Each of a gripper's three jaws, 3,600 a year, slides 8 mm inward from its open position in a greased, hard-anodised slot 15 mm wide, with three 15° grooves a side, 3.25 mm deep and 1.3 mm wide at the bottom, centred 46.2, 50.2 and 54.2 mm above the mounting face; the slot's floor is at 44.2 mm and the housing's top at 63 mm. A wedge arm drives it at 45°, with a flange 10.6 mm wide and 3 mm thick on a 6.5 mm neck, its ramp starting 13.5 mm from the centre line at 61.5 mm height, while a fixed plate covers the inner 16.5 mm from 61.9 mm up. On top the user bolts a finger by two M5 screws 16 mm apart, with 8 mm locating sleeves, and loads it with 480 N at 100 mm; under two of the three, an adjustable switch cam 9.4 mm wide hangs on an M2.5 spindle, and the shop cannot grind gaps under 3 mm.

The jaw carries a long lever in a narrow slot and slides under load, so I mill it from 16MnCr5 bar and case-harden it. The gaps between its ribs are 2.7 mm at the mouth. The outer flanks are therefore ground and the inner ones lapped to them, all with the same play, 0.03 mm before the slot is anodised, so that the three ribs share the load.

The ribs run the full 36.5 mm length. A slanted T slot takes the wedge arm and leaves cheeks 2.06 mm thick; its mouth has a 0.6 mm lead-in.

The finger face stands at 64.2 mm, clear of the housing, and steps down to 61.7 mm to run under the plate. A 100 mm finger pulls about 2.2 kN on the more heavily loaded M5 screw, so each has 6.5 mm of thread under its sleeve seat. The seats are 8 H7 and 2.5 mm deep. A groove from the outer end holds the cam, so its spindle can be set from outside.

The part in CadQuery (millimetres):

```python
"""Base jaw."""

import math
import cadquery as cq

RAMP_ANGLE = 45  # to the centre line
EDGE = 0.3  # broken edges and lead-ins
PITCH = {2.5: 0.45, 3: 0.5, 5: 0.8, 6: 1, 8: 1.25}
CORE = {2.5: 2.05, 3: 2.5, 5: 4.2, 6: 5, 8: 6.8}
POINT = 140  # of the drills
SLOT_W = 15
RIB_Z, RIB_PITCH, RIBS = 46.2, 4, 3
GROOVE_DEPTH, GROOVE_TIP, FLANK_ANGLE = 3.25, 1.3, 15
FLANK_PLAY, SIDE_PLAY, TIP_PLAY = 0.03, 0.04, 0.15
CREST_R, ROOT_R = 0.3, 0.5  # on the jaw
JAW_IN, JAW_STEP, JAW_OUT = 14.5, 25, 51
JAW_BOTTOM, JAW_LOW, JAW_TOP = 44.4, 61.7, 64.2
JAW_W = SLOT_W - 2 * SIDE_PLAY
RIB_LEAD, SLOT_LEAD = 1, 0.6
FINGER_X, FINGER_PITCH, FINGER_THREAD = 30, 16, 9  # M5
SLEEVE_D = 8
SLEEVE_SEAT = 2.5
SLEEVE_LEAD = 0.2
RAMP_X = 13.5  # where the ramp meets the hook's top
HOOK_TOP = 61.5
ARM_W, NECK_W, ARM_PLAY = 10.6, 6.5, 0.1
FLANGE_T = 3
LIP_T = 3
RAMP_PLAY = 0.03
CAM_GROOVE_X, CAM_GROOVE_W, CAM_GROOVE_Z, CAM_GROOVE_R = 37.5, 9.6, 50.6, 2.2
CAM_Z = 47.55
SPINDLE_THREAD = 7  # its end stops the spindle short of the slanted slot


def ramp():
    """A plane square to the ramp: x across the arm, y out of the ramp, z down its slope."""
    slope = math.radians(RAMP_ANGLE)
    return cq.Plane(origin=(RAMP_X, 0, HOOK_TOP), xDir=(0, 1, 0), normal=(math.sin(slope), 0, -math.cos(slope)))


def cone_of(d):
    """Height of a drill's point."""
    return d / 2 / math.tan(math.radians(POINT / 2))


def drilled_for(thread, depth):
    """Depth of the core hole under a blind thread."""
    return depth + 1.7 * PITCH[thread]


def hole(*steps, lead=0):
    """A stepped hole down from the origin, to subtract. steps: (diameter, depth), widest first; lead: its chamfer."""
    outline, top = [(0, 0), (steps[0][0] / 2 + lead, 0)], lead
    for d, depth in steps:
        outline += [(d / 2, -top), (d / 2, -depth)]
        top = depth
    outline.append((0, -top - cone_of(steps[-1][0])))
    return cq.Workplane("XZ").polyline(list(dict.fromkeys(outline))).close().revolve(360, (0, 0, 0), (0, 1, 0))


def jaw_section():
    """Corners of the guide as (across, height), up its right side and down its left. The lowest flank runs into the bottom."""
    slope = math.tan(math.radians(FLANK_ANGLE))
    deepest, tip = SLOT_W / 2 + GROOVE_DEPTH, GROOVE_TIP / 2 - FLANK_PLAY * math.hypot(1, slope)
    root = JAW_W / 2
    half_root, half_crest = (tip + (deepest - y) * slope for y in (root, crest))
    right = []
    for k in range(RIBS):
        z = RIB_Z + k * RIB_PITCH
        right += [(root, z - half_root), (crest, z - half_crest), (crest, z + half_crest), (root, z + half_root)]
    right = [(deepest - (RIB_Z - tip - JAW_BOTTOM) / slope, JAW_BOTTOM), *right[1:], (root, JAW_TOP)]
    return right + [(-y, z) for y, z in reversed(right)]


def slot_mouth():
    """Heights between which the lead-in runs round the slanted slot, in the jaw's inner end: from the lips to just under the ramp."""
    slope = math.radians(RAMP_ANGLE)
    top = HOOK_TOP - (JAW_IN - RAMP_X) / math.tan(slope)
    return top - (FLANGE_T + 2 * RAMP_PLAY) / math.sin(slope), top - SLOT_LEAD - EDGE


crest = SLOT_W / 2 + GROOVE_DEPTH - TIP_PLAY
slot, neck = ARM_W / 2 + ARM_PLAY, NECK_W / 2 + ARM_PLAY
lip_top = -FLANGE_T - 2 * RAMP_PLAY
half = [(slot, 0), (slot, lip_top), (neck, lip_top), (neck, lip_top - LIP_T), (slot, lip_top - LIP_T), (slot, -SLOT_W)]
mouth_low, mouth_high = slot_mouth()

# Ribbed bar, with the step that runs under the top plate
jaw = (
    cq.Workplane("YZ", origin=(JAW_IN, 0, 0))
    .polyline(jaw_section()).close()
    .extrude(JAW_OUT - JAW_IN)
)
jaw = jaw.edges("|X").filter(lambda e: abs(abs(e.Center().y) - crest) < 1e-3).fillet(CREST_R)
jaw = (
    jaw.edges("|X")
    .filter(lambda e: abs(abs(e.Center().y) - JAW_W / 2) < 1e-3 and e.Center().z < JAW_LOW)
    .fillet(ROOT_R)
)
step = cq.Workplane("XY", origin=(0, 0, JAW_LOW)).box(
    JAW_STEP, 2 * SLOT_W, JAW_TOP - JAW_LOW, centered=(False, True, False)
)
jaw = jaw.cut(step).faces(">Z").edges().chamfer(EDGE)

# lead-in of the ribs
rib_lead = (
    cq.Workplane("XY", origin=(0, 0, JAW_BOTTOM))
    .polyline([(JAW_IN, crest - RIB_LEAD), (JAW_IN + RIB_LEAD, crest), (JAW_IN, crest)]).close()
    .extrude(JAW_LOW - JAW_BOTTOM)
)
jaw = jaw.cut(rib_lead).cut(rib_lead.mirror("XZ"))

# Slanted slot for the hook; the lead-in at its mouth takes the edges off lips and cheeks
outer = (
    cq.Sketch()
    .rect(2 * (slot + SLOT_LEAD), mouth_high - mouth_low + 2 * SLOT_LEAD)
    .vertices().fillet(EDGE + SLOT_LEAD).reset()
)
inner = cq.Sketch().rect(2 * slot, mouth_high - mouth_low).vertices().fillet(EDGE).reset()
mouth = (
    cq.Workplane("YZ", origin=(JAW_IN, 0, (mouth_low + mouth_high) / 2))
    .placeSketch(outer, inner.moved(cq.Location((0, 0, SLOT_LEAD))))
    .loft()
)
hook_slot = (
    cq.Workplane(ramp())
    .polyline(half + [(-y, w) for y, w in reversed(half)]).close()
    .extrude(JAW_OUT, both=True)
)
jaw = jaw.cut(mouth).cut(hook_slot)

# Finger face: two M5, each under a seat 8 H7 for a centring sleeve
finger_hole = hole(
    (SLEEVE_D, SLEEVE_SEAT), (5, FINGER_THREAD), (CORE[5], drilled_for(5, FINGER_THREAD)), lead=SLEEVE_LEAD
)
for x in (FINGER_X, FINGER_X + FINGER_PITCH):
    jaw = jaw.cut(finger_hole.translate((x, 0, JAW_TOP)))

# Groove for a switch cam, and the thread of its spindle
cam_groove = (
    cq.Workplane("XY", origin=(CAM_GROOVE_X, 0, JAW_BOTTOM))
    .box(JAW_OUT, CAM_GROOVE_W, CAM_GROOVE_Z - JAW_BOTTOM, centered=(False, True, False))
    .edges("|Z").fillet(CAM_GROOVE_R)
)
spindle_hole = (
    hole((2.5, SPINDLE_THREAD), (CORE[2.5], drilled_for(2.5, SPINDLE_THREAD)))
    .rotate((0, 0, 0), (0, 1, 0), 90)
    .translate((CAM_GROOVE_X, 0, CAM_Z))
)
jaw = jaw.cut(cam_groove).cut(spindle_hole)

result = jaw
```
